A 1 kW electric motor drives a sprayer's plunger pump by one narrow V-belt. Design the pulley on the motor.

- Motor: 4.8 Nm at 2,000 rpm.
- Pump: needs 10 Nm and at most 800 rpm. Its pulley has a datum diameter of 160 mm. The belt loses about 5 %.
- Belt: profile XPZ, for SPZ grooves to ISO 4183.
- Shaft: 19 mm, ending 22 mm past the belt's middle plane, with a parallel key 6 x 6 x 22 mm that stands 2.5 mm proud.
- Guard walls: 11 mm from the belt's middle plane on the motor's side, 29 mm on the other.
- The pulley must not wander along the shaft, and must come off for a new motor.
- Damp air with spray in it; 150 a year.

Speed and torque each set a least ratio: 2.5 for the pump's speed, and 2.2 for its torque. A datum diameter of 63 mm gives 160 / 63 = 2.54, so 787 rpm and 4.8 x 2.54 x 0.95 = 11.6 Nm.

That makes the pulley 67 mm outside. So small a pulley takes the narrower SPZ groove: 34 degrees, 9.7 mm wide at the top, 11 mm deep.

It is turned from aluminium 6061-T6, which needs no paint in the groove. The key presses on it with 505 N / (16 x 2.5 mm) = 13 MPa, so a soft metal will do.

The rim is 16 mm wide. A hub, 42 mm across and 14 mm long, stands on the side away from the motor and ends flush with the shaft, 7 mm from the guard. It holds an M6 set screw, a quarter turn from the broached keyway, which stops the pulley from wandering.

The model, in CadQuery:

```python
"""Motor pulley."""

import math
import cadquery as cq

PULLEY_KEY = (6, 6, 22, 3.5)
BELT = (10, 8)
PULLEY_DS = (164, 67)
PULLEY_BORE = 19
PULLEY_W = 16
PULLEY_HUB = (42, 14)
BELT_ANGLE, GROOVE_DEPTH = 38, 11
GROOVES = dict(zip(PULLEY_DS, [(BELT[0], BELT_ANGLE), (9.7, 34)]))  # top width and angle to ISO 4183, SPZ: a datum diameter of 80 or less takes the narrower one


def keyway_reach(key, bore):
    return bore / 2 + key[1] - key[3] + 0.3


SET_SCREW_Z = PULLEY_W / 2 + PULLEY_HUB[1] / 2


def groove_widths(d):
    """At the top and at the root, in the pulley that is d across."""
    top, angle = GROOVES[d]
    return top, top - 2 * GROOVE_DEPTH * math.tan(math.radians(angle / 2))


d = PULLEY_DS[1]

r, half, hub, bore = d / 2, PULLEY_W / 2, PULLEY_HUB[0] / 2, PULLEY_BORE / 2
end, (top, root) = half + PULLEY_HUB[1], groove_widths(d)

piece = (
    cq.Workplane("XZ")
    .moveTo(bore, -half)
    .lineTo(r, -half)
    .lineTo(r, -top / 2)
    .lineTo(r - GROOVE_DEPTH, -root / 2)
    .lineTo(r - GROOVE_DEPTH, root / 2)
    .lineTo(r, top / 2)
    .lineTo(r, half)
    .lineTo(hub + 1, half)
    .tangentArcPoint((hub, half + 1), relative=False)
    .lineTo(hub, end - 1)
    .lineTo(hub - 1, end)
    .lineTo(bore, end)
    .close()
    .revolve(360, (0, 0, 0), (0, 1, 0))
)

# The keyway of the hub, toward +x
keyway = cq.Workplane("XY", origin=(0, 0, -half)).box(
    keyway_reach(PULLEY_KEY, PULLEY_BORE), PULLEY_KEY[0], end + half, centered=(False, True, False)
)
set_screw = cq.Workplane("XZ", origin=(0, 0, SET_SCREW_Z)).circle(6 / 2).extrude(-r)  # M6

result = piece.cut(keyway).cut(set_screw)
```
